We need the metal cap for the front end of a pocket knife's handle, on the button side, 1,000 a year. It sits on a flat brass plate and protects the pivot.

Measure from the pivot centre on that plate: x to the butt, y to the spine, z outward. The plate's nose is at x = -10. A handle cover butts against the cap at x = 7.5, with its crown 5 mm high, and the two must read as one oval. The spine is at y = 10.2 to 10.8 and the belly at about y = -7.

A 3 mm pivot pin passes through and is peened on the outside; it loads this side with up to 300 N. A catch lever, y = 1 to 4, reaches forward under the cap to x = 5.3. It is fitted after the cap: it slides in from behind, lifted, with its top at z = 3.5. The knife is carried in wet weather, and the metal must stay bright without plating.

Nickel silver stays bright unplated, solders well to brass and is strong enough to peen a pin against. At this number I mill the cap from flat bar and polish it. The underside stays flat for the solder.

The top follows the same oval as the cover, 5 mm at the crown, and slopes down to about 0.8 mm at the nose on a 20 mm radius, so it slips into a pocket. The pivot bore is 3 mm, with a 3.5 mm recess from z = 4.3 for the peened head. At 300 N the bore sees only 300 / (3 × 4.3) = 23 MPa.

The lever's pocket is open at the rear face. It runs forward to x = 4.7 and from y = 0.7 to 4.3, and it is 3.6 mm deep, just enough for the lifted lever to pass. That leaves more than 1 mm of metal above it and 3.4 mm to the pivot bore. Its corners are round, so an end mill can cut them.

The model, in FreeCAD:

```python
"""Front bolster."""

import math

import FreeCAD as App
import Part
from FreeCAD import Vector

NOSE_X, SEAM_X = -10, 7.5
SPINE_Y, NOSE_TOP_Y = 10.8, 10.1
BELLY = [(-12, -6.7), (7, -7.3), (20, -7.8), (35, -9.3), (49, -10.4), (62, -9.8), (75, -9.3), (86, -10.7), (93, -13.6), (101, -19)]
CORNER_R = 0.6
CROWN_H, CROWN_OVERHANG, CROWN_SECTIONS = 5, 0.3, 17
NOSE_H, NOSE_SLOPE_X, NOSE_R = 0.8, -2.5, 20
PIVOT_D = 3
PIVOT_HEAD_D = 3.5
PIVOT_SEAT_H = CROWN_H - 0.7
ROCKER_Y = 2.5
ROCKER_W = 3
ROCKER_NOSE_X = 5.3
TOE_X = 42
ROOM, HOLLOW_R = 0.3, 0.8
ROCKER_ROOM_H = 3.6


def belly_param(belly, x, offset=0):
    """The belly's parameter where the curve, offset towards the spine, reaches x."""
    low, high = belly.FirstParameter, belly.LastParameter
    for _ in range(60):
        u = (low + high) / 2
        if belly.valueAt(u).x - offset * belly.tangentAt(u).y < x:
            low = u
        else:
            high = u
    return (low + high) / 2


def handle_outline(belly):
    """The handle's outline from the nose to the seam, its belly corner rounded."""
    u0 = belly_param(belly, NOSE_X + CORNER_R, CORNER_R)
    u1 = belly_param(belly, SEAM_X)
    edge = belly.Curve.toShape(u0, u1)
    start = belly.valueAt(u0)
    end = belly.valueAt(u1)
    tangent = belly.tangentAt(u0)

    spine = Vector(SEAM_X, SPINE_Y, 0)
    slant = (SPINE_Y - NOSE_TOP_Y) / (SEAM_X - BELLY[0][0])
    nose_top = Vector(NOSE_X, NOSE_TOP_Y + slant * (NOSE_X - BELLY[0][0]), 0)
    nose_low = Vector(NOSE_X, start.y + CORNER_R * tangent.x, 0)
    center = Vector(NOSE_X + CORNER_R, nose_low.y, 0)
    outward = (start - center) + (nose_low - center)
    middle = center + outward.normalize() * CORNER_R
    return Part.Wire(
        [
            edge,
            Part.makeLine(end, spine),
            Part.makeLine(spine, nose_top),
            Part.makeLine(nose_top, nose_low),
            Part.Arc(nose_low, middle, start).toShape(),
        ]
    )


def crown():
    """Bolster and scale form one oval, sloped at the nose."""
    curve = Part.BSplineCurve()
    curve.interpolate([Vector(x, y, 0) for x, y in BELLY])
    belly = curve.toShape()
    sections = []
    for point in belly.discretize(CROWN_SECTIONS):
        x, y = point.x, (SPINE_Y + point.y) / 2
        ellipse = Part.Ellipse(
            Vector(x, SPINE_Y + CROWN_OVERHANG, 0),
            Vector(x, y, CROWN_H),
            Vector(x, y, 0),
        )
        sections.append(Part.Wire(ellipse.toShape()))
    oval = Part.makeLoft(sections, True, False, False, 8)

    handle = Part.Face(handle_outline(belly)).extrude(Vector(0, 0, CROWN_H + 1))
    nose = min(handle.Faces, key=lambda f: f.CenterOfMass.x)
    nose_edge = max(nose.Edges, key=lambda e: e.CenterOfMass.y)
    handle = handle.makeFillet(CORNER_R, [nose_edge])

    low = Vector(NOSE_X - 0.2, -20, NOSE_H - 0.2)
    high = Vector(NOSE_SLOPE_X + 0.5, -20, CROWN_H + 0.1)
    top = Vector(NOSE_X - 0.2, -20, CROWN_H + 2)
    chord = high - low
    sagitta = NOSE_R - math.sqrt(NOSE_R**2 - (chord.Length / 2) ** 2)
    middle = (low + high) * 0.5 + Vector(-chord.z, 0, chord.x).normalize() * sagitta
    profile = Part.Wire(
        [
            Part.Arc(low, middle, high).toShape(),
            Part.makeLine(high, top),
            Part.makeLine(top, low),
        ]
    )
    slope = Part.Face(profile).extrude(Vector(0, 40, 0))
    return oval.common(handle).cut(slope)


def rocker_room():
    x0, x1 = ROCKER_NOSE_X - 2 * ROOM, TOE_X + 2 * ROOM
    width = ROCKER_W + 2 * ROOM
    room = Part.makeBox(x1 - x0, width, ROCKER_ROOM_H, Vector(x0, ROCKER_Y - width / 2, 0))
    upright = [e for e in room.Edges if abs(e.tangentAt(e.FirstParameter).z) > 0.99]
    return room.makeFillet(HOLLOW_R, upright)


def plain_bolster():
    pivot = Part.makeCylinder(PIVOT_D / 2, 40, Vector(0, 0, -20))
    pivot_head = Part.makeCylinder(
        PIVOT_HEAD_D / 2, CROWN_H + 1 - PIVOT_SEAT_H, Vector(0, 0, PIVOT_SEAT_H)
    )
    return crown().cut(pivot).cut(pivot_head)


result = plain_bolster().cut(rocker_room())
Part.show(result)
```
